A hand knob with an M8 stud, 18 mm long under its collar, holds down the top of a 4 mm plastic machine cover. Design what the stud screws into, under the cover. It is carried by a vertical steel rib whose face is 113.65 mm from the stud's axis. The cover's underside slopes by 1.2° along that line, rising toward the rib, and there is 70 mm of free room beyond the axis. Someone may lean on the cover above the knob with 300 N. The place is dry and indoors, and 1,200 are needed a year.

The part is a short cantilever with one thread. A piece of S235 flat bar, 38.1 × 12.7 mm, does it with one saw cut and one tapped hole, and it welds to the steel rib.

The lean gives 300 N × 113.6 mm = 34 N m at the rib. With a section modulus of 38.1 × 12.7² / 6 = 1,024 mm³, the stress is 33 MPa and the tip sinks about 0.1 mm.

The bar is 133 mm long. It runs 20 mm past the thread, and 113 mm from the thread to the rib. A bar of 133.6 mm would stop 0.05 mm short of the rib if it lay level. But it is set along the cover's slope, and there that is too long: the lower edge of its square end leans 12.7 × sin 1.2° = 0.27 mm toward the rib, the slanting stud brings the bar 4 × sin 1.2° = 0.08 mm nearer, and the edge would run about 0.3 mm into the steel. At 133 mm it stays clear, and the weld fills a slight wedge, 0.3 mm wide at the bottom and 0.6 mm at the top.

Below the 4 mm cover, 14 mm of stud is left. The M8 thread goes right through the 12.7 mm bar, so the stud can't bottom before the cover is tight.

The part in CadQuery (millimetres):

```python
"""Knob arm."""

import cadquery as cq

PLATE = 6.35
TUBE = 38.1
STAGE, BAY = 550, 350  # together, the way from the machine's middle to the rib, which is PLATE thick
KNOB = (1020, 265)  # the stud's axis, from the machine's middle

x = (-20, KNOB[0] - STAGE - BAY - PLATE - 0.65)  # short of the rib, as the cover's slope leans its lower edge 0.35 that way

result = (
    cq.Workplane("XY", origin=(x[0], 0, -12.7))
    .box(x[1] - x[0], TUBE, 12.7, centered=(False, True, False))
    .faces(">Z")
    .workplane(origin=(0, 0, 0))
    .hole(8)
)
```
